- Needed: 1,200,000 a year, twelve in each toy car.
- Job: hold a coil spring on the end of a pivot pin, so that the spring pulls the pin's toothed head home.
- Datum: the pivot's middle plane; distances run along the pin toward its plain end.
- Pin: 5.2 across, 5.0 near its tip, ends at 6.4. A 1.8 pilot hole, 8 deep, is open at that end.
- Spring: 8.4 inside, 10.6 outside. It stands on a floor at 4.2 and must be held at a length of 6.1, where it gives 45 N.
- Well round the spring: 11.5 across, open at 11.0.
- Motion: at each click the pin and this part move 0.8 toward the floor, and the spring rises to about 54 N. Travel should end soon after that.
- Dry, dusty, handled by children.

At this number the cap must be one small moulding that drops in and takes one screw. Acetal keeps its shape under a constant spring load and slides in the well.

It is a stepped cup. Its floor, 1.1 mm thick, sits on the pin's end, and a short collar reaches 1.15 mm over the pin to centre it. A tapping screw 2.3 × 8 mm goes through the floor into the pilot hole, with its head sunk in the cup.

The outside is 8.1 mm across and guides the spring. A flange 11.2 mm across and 0.9 mm thick holds the spring at 10.3 mm from the datum. At 54 N, with the coil 0.7 mm out from the cup, the flange sees roughly 54 × 0.7 × 6 / (25.4 × 0.9²) = 11 MPa, which acetal carries easily.

The collar's rim stands 1.05 mm from the floor of the well. The 0.8 mm click passes, and then the rim stops the travel before the spring is overloaded.

The model, in build123d:

```python
"""Spring cap. z = 0 is the pivot's middle plane, and the pin's plain end points to -z, so the brief's distances are negative here."""

from build123d import *

CLEAR_D = 2.6
PLUG_D = 11.3
STEM_D = 5.2
STEM_END = -6.4
SPRING_L = 6.1
SPRING_SEAT, CAP_T, CAP_FLOOR, CAP_CUP_D, LIFT = -4.2, 0.9, 1.1, 8.1, 1.05


def flat(points):
    return Face(Wire.make_polygon(points))


def turned(*profile):
    """A solid of revolution about z, from (radius, z) corners."""
    return Solid.revolve(flat([(r, 0, z) for r, z in profile]), 360, Axis.Z)


flange, tip, r = SPRING_SEAT - SPRING_L, SPRING_SEAT - LIFT, CAP_CUP_D / 2
with BuildPart() as cap:
    add(turned((CLEAR_D / 2, STEM_END), (STEM_D / 2 - 0.03, STEM_END), (STEM_D / 2, tip), (r - 0.08, tip), (r, flange), (PLUG_D / 2 - 0.05, flange), (PLUG_D / 2 - 0.08, flange - CAP_T),
               (r - 0.9, flange - CAP_T), (r - 1.2, STEM_END - CAP_FLOOR), (CLEAR_D / 2, STEM_END - CAP_FLOOR)))

result = cap.part
```
